This bracket joins a wheel drive to a cart's tub and holds up one corner of the load tray. 200 a year are needed of this hand.

Datum: x = 0 on the drive's mounting face, the drive lying at negative x; y = 0 on the tub's outer face, outward positive; z = 0 on the tub floor's underside.
- Drive: six M6 threads at y = 24 and 82, z = 24, 66 and 105.
- Tub wall: 3 mm, with a 5 mm backing plate inside. Both have slots 5.5 x 30.5 mm at x = 2.5, z = 49 and 149.
- Tray: underside at z = 375, M8 bolt at x = 32, y = 22. A quarter of its 227 kg load rests on this corner, about 560 N.
- Work light: two M4 at y = 35, z = 162 and 216; its 10 mm plug passes between them.
- Tying down: an 18 mm hole at y = 72, z = 189.
- Tyre: from y = 111 outward.
- At the ground, x = -48, y = 166 and z = -156: 880 N up, 490 N fore and aft, 610 N sideways.

The fore-and-aft force decides the thickness, because it bends the plate across its thin direction: 490 N x 166 mm = 81 N·m. Counting only the lower 206 mm of web at 5 mm, that is about 95 MPa. The sideways force acts 50 mm off the plate's middle and can add 610 N x 50 mm = 31 N·m, which makes about 130 MPa. S355 leaves room for twist and shocks.

I cut and fold it from one sheet. The web is 92 mm wide over the drive, 19 mm short of the tyre, and tapers to 42 mm at the top, where only the tray load remains.

The bottom folds into a foot that stiffens the web. The foot runs 28 mm under the tub, 25 mm of it under the floor, so the wheel's sideways pull goes into the floor as well as the wall. The top folds into a flange with a 10.5 mm hole for an M8 weld nut.

Two tabs, 30 mm high, pass through wall and backing plate and place the bracket for welding. Both folds have an 8 mm inner radius.

CAD program (build123d, mm):

```python
"""Left upright."""

import math
from functools import cache
from build123d import *

AXLE_X = 240
AXLE_Z = 183
MOTOR_Y = 188
CASE_FRONT = 43
CASE_COVER_T = 5
MOUNT_Y = 29
MOUNT_ROWS = (-3, 39, 78)
TUB_Y = 135
TUB_T = 3
TUB_BOTTOM = 156
TRAY_Z = 531
TAB_L = 30
UPRIGHT_X, UPRIGHT_T, UPRIGHT_R = AXLE_X + CASE_FRONT + CASE_COVER_T, 5, 8
UPRIGHT_W, UPRIGHT_TOP_W, UPRIGHT_KNEE, UPRIGHT_BOTTOM = 92, 42, 370, TUB_BOTTOM - UPRIGHT_T
FOOT_L, FOOT_TIP_L, FOOT_STRAIGHT, TOP_FLANGE_L = 57, 24, 16, 50
UPRIGHT_TABS, FOOT_LAP = (205, 305), 28
TIE_HOLE = (207, 345, 18)
TRAY_BOLT = (320, 157)
BACKING_T = 5
LIGHT_Y = 170
LIGHT_Z = 345
LIGHT_PITCH = 54
CLEAR = {3: 3.4, 4: 4.5, 5: 5.5, 6: 6.6, 8: 9}  # ISO 273
WELD_NUT = (10.5, 14, 6.5)  # DIN 929 M8: hole, flats, height
CUT = Mode.SUBTRACT
X = Vector(1, 0, 0)
Z = Vector(0, 0, 1)
SIDES = (-1, 1)


def fold(start, end, first, second, t, r):
    """A square bend about the line from start to end; first and second point from there to its two flats."""
    run = Vector(end) - Vector(start)
    with BuildSketch(Plane(start, first, first.cross(second))) as section:
        Circle(r + t)
        Circle(r, mode=CUT)
        Rectangle(r + t, r + t, align=Align.MIN, mode=Mode.INTERSECT)
    extrude(section.sketch, run.length, run.normalized())


def corner(sketch, *points):
    """The vertices of a sketch that lie at those points."""
    return [v for v in sketch.vertices() if any(math.dist((v.X, v.Y), p) < 0.01 for p in points)]


@cache
def make_left_upright():
    """Origin: the foot's underside, where the gearmotor's face meets the tub; z is 5 more than in the brief."""
    t, high, knee = UPRIGHT_T, TRAY_Z - UPRIGHT_BOTTOM, UPRIGHT_KNEE - UPRIGHT_BOTTOM
    bend = UPRIGHT_R + t
    with BuildPart() as upright:
        with BuildSketch(Plane.YZ) as web:
            Polygon((0, bend), (UPRIGHT_W, bend), (UPRIGHT_W, knee), (UPRIGHT_TOP_W, high - bend), (0, high - bend), align=None)
            fillet(corner(web, (UPRIGHT_W, knee)), 20)
            with Locations(*[(0, z - UPRIGHT_BOTTOM) for z in UPRIGHT_TABS]):
                Rectangle(2 * (TUB_T + BACKING_T), TAB_L)
            with Locations(*[(MOTOR_Y - TUB_Y + s * MOUNT_Y, AXLE_Z + z - UPRIGHT_BOTTOM) for s in SIDES for z in MOUNT_ROWS]):
                Circle(CLEAR[6] / 2, mode=CUT)
            with Locations((TIE_HOLE[0] - TUB_Y, TIE_HOLE[1] - UPRIGHT_BOTTOM)):
                Circle(TIE_HOLE[2] / 2, mode=CUT)
            with Locations((LIGHT_Y - TUB_Y, LIGHT_Z - UPRIGHT_BOTTOM)):
                Circle(7, mode=CUT)  # passes the light's plug
                with GridLocations(0, LIGHT_PITCH, 1, 2):
                    Circle(2, mode=CUT)  # M4
        extrude(amount=t)
        fold((bend, 0, bend), (bend, UPRIGHT_W, bend), -X, -Z, t, UPRIGHT_R)
        with BuildSketch():
            Polygon((bend, 0), (FOOT_L, 0), (FOOT_L, FOOT_STRAIGHT), (FOOT_TIP_L, UPRIGHT_W), (bend, UPRIGHT_W), align=None)
            with Locations((FOOT_L, 0)):  # laps under the floor, into which it leads the wheel's thrust
                Rectangle(FOOT_L - bend - t, FOOT_LAP, align=Align.MAX)
        extrude(amount=t)
        fold((bend, 0, high - bend), (bend, UPRIGHT_TOP_W, high - bend), -X, Z, t, UPRIGHT_R)
        with BuildSketch(Plane.XY.offset(high - t)) as top:
            with Locations((bend, 0)):
                Rectangle(TOP_FLANGE_L - bend, UPRIGHT_TOP_W, align=Align.MIN)
            fillet(corner(top, (TOP_FLANGE_L, UPRIGHT_TOP_W)), 8)
            with Locations((TRAY_BOLT[0] - UPRIGHT_X, TRAY_BOLT[1] - TUB_Y)):
                Circle(WELD_NUT[0] / 2, mode=CUT)
        extrude(amount=t)
    return upright.part


result = make_left_upright()
```
